- Holds a pinion against the shoulder of a motor shaft in a robot wrist.
- Datum: the motor's face. Shaft 24 mm; shoulder at 10 mm, end at 55 mm, with an M10 thread in the end.
- The pinion has a 24 mm bore with a 1 mm chamfer and a keyway right through, 8 mm wide and 3.3 mm deep. It runs from 10 to 97 mm. Its last 42 mm therefore stand empty beyond the shaft.
- The teeth's root circle is 41 mm across; whatever lies on the pinion's end must stay inside it.
- The M10 screw, of class 12.9, pulls with about 50 kN when fully tightened.
- Reversing drive, in grease. Two in each robot, 80 a year.

The screw has to press on the pinion, not on the shaft, across 42 mm of empty bore. A washer alone would leave the screw unsupported there, so I use a flanged plug, turned from bar and drilled.

The flange is 28.8 mm across and 3 mm thick, well inside the tooth roots. Beyond the bore's chamfer it bears on a ring only 1.4 mm wide, about 110 mm² once the keyway is taken off. At 50 kN that is 460 MPa, too much for mild steel, hence 42CrMo4, quenched and tempered, which yields at about 750 MPa.

The body is 23.6 mm in diameter and slides freely in the bore. It is 40.8 mm long and stops 1.2 mm short of the shaft, so that the flange clamps first. At the usual ±0.3 mm each, the lengths of pinion, shaft and body can together take up 0.9 mm, which still leaves 0.3 mm; with a gap of only 0.2 mm the body could land first and the pinion would stay loose. If the flange ever yields, the body lands on the shaft after 2.1 mm at most, less than the flange's thickness, and the flange can't be drawn into the bore.

An 11 mm hole clears the screw.

The part in build123d (millimetres):

```python
"""Wrist end plug. z = 0 is the pinion's end, 97 mm from the motor's face, and z points away from the motor."""

from collections import namedtuple
from functools import cache
from build123d import *

CLEAR = {3: 3.4, 4: 4.5, 5: 5.5, 6: 6.6, 8: 9, 10: 11, 12: 13.5, 16: 17.5, 20: 22, 30: 33}  # ISO 273
Bolts = namedtuple("Bolts", "pcd count size")
Motor = namedtuple("Motor", "frame flange stator brake encoder spigot bolts shaft shaft_length key end_screw plug nose rated fastest holds")  # nose: how far the encoder's socket stands out
WRIST_MOTOR = Motor(145, 14, 125, 172, 212, 110, Bolts(165, 4, 8), 24, 55, (8, 7, 32, 4), 10, 28, 52, 14.3, 6000, 28)
COLLAR = 10  # motor flange to the shoulder of its shaft
WRIST_WHEEL_Z = 38
WRIST_MOTOR_Z = 132


def on(point, normal, along=(1, 0, 0)):
    """A place on a face, its z pointing out of the metal."""
    return Plane(point, along, normal).location


def level(z, way=1, x=0, y=0):
    return on((x, y, z), (0, 0, way))


CUT = Mode.SUBTRACT


def outline(points):
    """A polygon through (u, v) or (u, v, corner radius)."""
    with BuildSketch() as sketch:
        Polygon(*[p[:2] for p in points], align=None)
        for u, v, r in (p for p in points if len(p) == 3):
            fillet(sketch.vertices().sort_by_distance((u, v, 0))[0], r)
    return sketch.sketch


def pad(at, w, h, length, corner, edge=0):
    """An oblong boss or core that runs back from the face at."""
    with BuildPart() as body:
        with BuildSketch(Plane(at)):
            RectangleRounded(w, h, corner)
        extrude(amount=-length)
        if edge:
            fillet([e for f in body.faces().filter_by(Plane(at)) for e in f.edges()], edge)
    return body.part


def spun(profile):
    """A body of revolution about z through (radius, z) or (radius, z, corner radius)."""
    with BuildPart() as body:
        revolve(Plane.XZ * outline(profile), Axis.Z)
    return body.part


Seat = namedtuple("Seat", "name at d depth core lead island", defaults=(0, 0, False))  # round; core: what is open already, or stays if island
Flat = namedtuple("Flat", "name at w h depth corner cored", defaults=(10, False))  # cored: only its walls have stock
Drill = namedtuple("Drill", "name at d depth tap thread pitch ream", defaults=(0, 0, 0, False))
Bore = namedtuple("Bore", "name at d depth")  # drilled and ground in line
Spot = namedtuple("Spot", "name at d depth")  # a screw's seat, sunk by a flat-bottomed drill


def cleared(name, at, size, depth):
    return Drill(name, at, CLEAR[size], depth + 1)


def cutter(cut):
    """The metal that one feature takes away."""
    if isinstance(cut, Flat):
        return pad(Location(), cut.w, cut.h, cut.depth, cut.corner)
    r, z = cut.d / 2, -cut.depth
    if isinstance(cut, Seat):
        inner = cut.core / 2 if cut.island else 0
        mouth = [(r + cut.lead, 0), (r, -cut.lead)] if cut.lead else [(r, 0)]
        return spun([(inner, 0), *mouth, (r, z), (inner, z)])
    if isinstance(cut, (Bore, Spot)):
        return spun([(0, 0), (r, 0), (r, z), (0, z)])
    mouth = [(cut.tap / 2, 0), (cut.tap / 2, -cut.thread), (r, -cut.thread)] if cut.tap else [(r, 0)]
    return spun([(0, 0), *mouth, (r, z), (0, z - 0.3 * cut.d)])


def machine(cuts):
    """Takes the features out of the piece that is being built."""
    tools = [(cutter(cut), cut.at) for cut in cuts]
    add([at * tool for tool, places in tools for at in places], mode=CUT)


Turned = namedtuple("Turned", "outside bore", defaults=(0,))


def turned(shape):
    (_, z0), (_, z1), r = shape.outside[0], shape.outside[-1], shape.bore / 2
    return spun(shape.outside + ([(r + 1, z1), (r, z1 - 1), (r, z0 + 1), (r + 1, z0)] if r else [(0, z1), (0, z0)]))


WRIST_PINION_L = WRIST_MOTOR_Z - COLLAR - WRIST_WHEEL_Z + 3
END_PLUG_T = 3


def end_plug(motor, length):
    """Its flange holds the pinion, and its body fills the bore to 1.2 off the shaft's end, of which the tolerances of the lengths take up 0.9 at most."""
    r, depth = motor.shaft / 2 - 0.2, length + COLLAR - motor.shaft_length - 1.2
    return Turned([(r - 1, -depth), (r, 1 - depth), (r, 0), (0.6 * motor.shaft, 0), (0.6 * motor.shaft, END_PLUG_T - 0.5), (0.6 * motor.shaft - 0.5, END_PLUG_T)])


def end_plug_cuts(motor, length):
    return [cleared("screw hole", [level(END_PLUG_T)], motor.end_screw, END_PLUG_T + length + COLLAR - motor.shaft_length)]


@cache
def make_wrist_end_plug():
    with BuildPart() as part:
        add(turned(end_plug(WRIST_MOTOR, WRIST_PINION_L)))
        machine(end_plug_cuts(WRIST_MOTOR, WRIST_PINION_L))
    return part.part


result = make_wrist_end_plug()
```
